Across the rear of a lifting AGV's chassis, one piece must tie both sides together over two swinging rockers. Heights are from the floor plate it stands on, widths from the centreline. It crosses two 4 mm ribs, 61 high, at ±145 and ends at side rails at ±320.5. The rockers, 10 mm thick, pass at ±250; their tails rise to 94, where each meets a rubber stop that needs 27 mm above it, on a seat 30 mm square. Cables cross the middle above 45, within ±115, and above 150 out to ±135. The body's ledge and covers rest at height 191 on M4 screws, 64 mm behind the middle of this piece's thickness, at ±250 and ±285. Each rail pushes up with 0.6 kN, and a stop with up to 3.8 kN when a wheel hangs over a hole. We build 200 a year, for dry indoor use.

Tying the sides and holding the ledge can be one piece of 4 mm S355: laser-cut, with two ears bent back in one stroke, then welded in and tapped.

Each rocker passes through a gate 46 mm wide and 121 high. That is the stop's 30 mm seat plus an 8 mm radius in each corner. Above the gate stays a lintel 58 mm deep. At its inner end the rail's push gives 0.6 kN × 93 mm = 56 N m, and the stop 3.8 kN × 23 mm = 87 N m. Over 4 × 58²/6 = 2,240 mm³ both at once would give about 64 MPa. The post inside the gate bears more. Just under the corner it is 58 mm wide, with its middle at 198, so the moment there is 0.6 kN × 123 mm + 3.8 kN × 52 mm = 271 N m, or 121 MPa. The pull of 4.4 kN adds 19 MPa. That makes about 140 MPa, before the corner's own peak, and S355 yields at 355.

The middle dips to 43 mm for the cables. Slots from below, 4.2 mm wide, halve the piece into the long ribs. The ears are 55 mm wide, so each takes both screws of its corner.

The model, in FreeCAD:

```python
"""Rear rib. Bridges both rockers with a deep lintel, under which their tails meet a buffer; its two ears carry the rear corners of ledge and covers."""

import FreeCAD as App
import Part
from FreeCAD import Vector

SHELL_Y = 330
SHELL_BOTTOM, SHELL_TOP, WALL_T = 35, 235, 2
LEDGE_T = 5
LEDGE_Z = SHELL_TOP - LEDGE_T
CORNER_SCREW_X, CORNER_SCREW_Y = 410, 285
COVER_CORNER_Y = 250
PLATE_T, BEND_R = 4, 4
FLOOR_Z, RIB_TOP = SHELL_BOTTOM + PLATE_T, 100
RIB_H = RIB_TOP - FLOOR_Z
WELD_NUT_H = 3.5
RAIL_Y = SHELL_Y - WALL_T - WELD_NUT_H
RIB_Y = 145
CROSS_RIB_X = 346
CROSS_RIB_LOW = 82
HALVING_PLAY = 0.2
WELL_Y = 211
POST_X, POST_W, POST_FLANGE = 372, 55, 50
BEAM_Y = 250
LINTEL_Z = 160
LINTEL_R = 8
BUFFER_SEAT_W = 30
CHAIN_Y = 100


def round_edges(shape, radius, middles):
    """Fillets the edges that have their middles at the given points."""
    edges = [e for e in shape.Edges if any(e.CenterOfMass.distanceToPoint(m) < 0.001 for m in middles)]
    return shape.makeFillet(radius, edges)


BAY_FROM, BAY_TO = RIB_Y + PLATE_T / 2, RAIL_Y - PLATE_T


def cross_rib(shoulder):
    """A rib from rail to rail, halved into the long ribs; the cables pass over its dip."""
    low, dip = CROSS_RIB_LOW - FLOOR_Z, CHAIN_Y + 20
    half = [(BAY_TO, 0), *shoulder, (dip + RIB_H - low, RIB_H), (dip, low)]
    points = [Vector(0, y, z) for y, z in half] + [Vector(0, -y, z) for y, z in reversed(half)]
    plate = Part.Face(Part.makePolygon(points + points[:1])).extrude(Vector(PLATE_T, 0, 0))
    plate = round_edges(plate, 20, [Vector(PLATE_T / 2, side * dip, low) for side in (-1, 1)])
    slot_w, slot_h = PLATE_T + HALVING_PLAY, RIB_H + HALVING_PLAY
    slots = [Part.makeBox(PLATE_T, slot_w, slot_h, Vector(0, y - slot_w / 2, -slot_h / 2)) for y in (-RIB_Y, RIB_Y)]
    return plate.cut(slots)


POST_Y = (CORNER_SCREW_Y + COVER_CORNER_Y) / 2
REAR_RIB_THREADS = [(CORNER_SCREW_X - CROSS_RIB_X + PLATE_T / 2, side * y) for side in (-1, 1) for y in (COVER_CORNER_Y, CORNER_SCREW_Y)]

t, top, outer = PLATE_T, LEDGE_Z - FLOOR_Z, POST_Y + POST_W / 2
root, lintel = top - 2 * t - BEND_R, LINTEL_Z - FLOOR_Z
shoulder = [(BAY_TO, lintel), (outer, root), (WELL_Y - 20, root), (BAY_FROM + t, RIB_H)]
rib = cross_rib(shoulder)

opening_w = BUFFER_SEAT_W + 2 * LINTEL_R
for y in (-BEAM_Y, BEAM_Y):
    opening = Part.makeBox(t, opening_w, 2 * lintel, Vector(0, y - opening_w / 2, -lintel))
    opening = round_edges(opening, LINTEL_R, [Vector(t / 2, y + side * opening_w / 2, lintel) for side in (-1, 1)])
    rib = rib.cut(opening)

ear_x = POST_X + POST_FLANGE - CROSS_RIB_X + t / 2
ear_section = [(0, root), (0, top), (ear_x, top), (ear_x, top - t), (t, top - t), (t, root)]
ears = []
for y in (-POST_Y, POST_Y):
    points = [Vector(x, y - POST_W / 2, z) for x, z in ear_section]
    ear = Part.Face(Part.makePolygon(points + points[:1])).extrude(Vector(0, POST_W, 0))
    ear = round_edges(ear, BEND_R, [Vector(t, y, top - t)])
    ear = round_edges(ear, BEND_R + t, [Vector(0, y, top)])
    ears.append(ear)
rib = rib.multiFuse(ears).removeSplitter()

rib = rib.cut([Part.makeCylinder(4 / 2, t, Vector(x, y, top - t)) for x, y in REAR_RIB_THREADS])

result = rib.removeSplitter()
Part.show(result)
```
